Each end of a welding positioner's cross beam needs a plate that joins it to a side beam. The beam is a welded box, 300 mm wide and 366 mm high, centred on the datum axis. The side beam's plate is 526 mm wide, 382 mm high and 20 mm thick. It has eight M16 threads at 182 mm to each side and at 50 and 150 mm above and below the axis, and a 170 mm hole in the middle for cables. The joint carries 2.5 kN m about the beam's axis and 8.5 kN downward. Neither weldment fits on the mill, so the plates are lined up 2 mm apart and the gap is filled with injected resin, held in by a foam strip 4 mm wide round the rim and the cable hole. With two a machine, 120 are needed a year.

A 20 mm S235 plate, cut by laser to its mate's 526 by 382 mm, is welded to the end of the box. The bolt columns then lie 32 mm outside the webs, where a key reaches them. Eight 17.5 mm holes leave the M16 bolts room for lining up.

Because the faces are never milled, the plate carries its own means of alignment. Four M8 threads near the corners take set screws that hold the gap and set the angle. Resin enters through a 6.5 mm port low down and shows at two vents at the top, so air is driven out ahead of it.

Two 12 mm dowel holes, 364 mm apart, are reamed with the mate once the resin is hard. Without any friction, the worse dowel carries 6.9 + 4.3 = 11.2 kN, or 99 MPa in shear.

The part in CadQuery (millimetres):

```python
"""Cross beam flange."""

import cadquery as cq


def grid(xs, ys):
    return [(x, y) for x in xs for y in ys]


def four(x, y, at=(0, 0)):
    return grid((at[0] - x, at[0] + x), (at[1] - y, at[1] + y))


CLEAR = {3: 3.4, 4: 4.5, 5: 5.5, 6: 6.6, 8: 9, 10: 11, 12: 13.5, 16: 17.5, 20: 22}
BED_PORT = 6.5
BED_JACK = (8, 25)
BEAM_H = 366
JOINT, JOINT_T, JOINT_HOLE, JOINT_BOLTS, JOINT_DOWELS = (526, BEAM_H + 16), 20, 170, grid((-182, 182), (-150, -50, 50, 150)), grid((-182, 182), (0,))
JOINT_JACKS, JOINT_PORTS = four(230, 150), [(210, -178), (-210, 183), (210, 183)]  # the port lies low and the vents at the top


def bed_ways(body, jacks, ports):
    """Tapped holes for the set screws that hold a bedded joint open, and the resin's port and vents."""
    return (
        body.faces(">Z").workplane(origin=(0, 0, 0))
        .pushPoints(jacks).hole(BED_JACK[0])
        .pushPoints(ports).hole(BED_PORT)
    )


def joint_plate(thick, hole, dowel):
    return (
        cq.Workplane("XY")
        .rect(*JOINT).extrude(thick)
        .edges("|Z").fillet(5)
        .faces(">Z").workplane(origin=(0, 0, 0))
        .pushPoints([(0, 0)]).hole(JOINT_HOLE)  # cable way
        .pushPoints(JOINT_BOLTS).hole(hole)
        .pushPoints(JOINT_DOWELS).hole(dowel)
    )


blank = joint_plate(JOINT_T, CLEAR[16], 12)
flange = bed_ways(blank, JOINT_JACKS, JOINT_PORTS)

result = flange
```
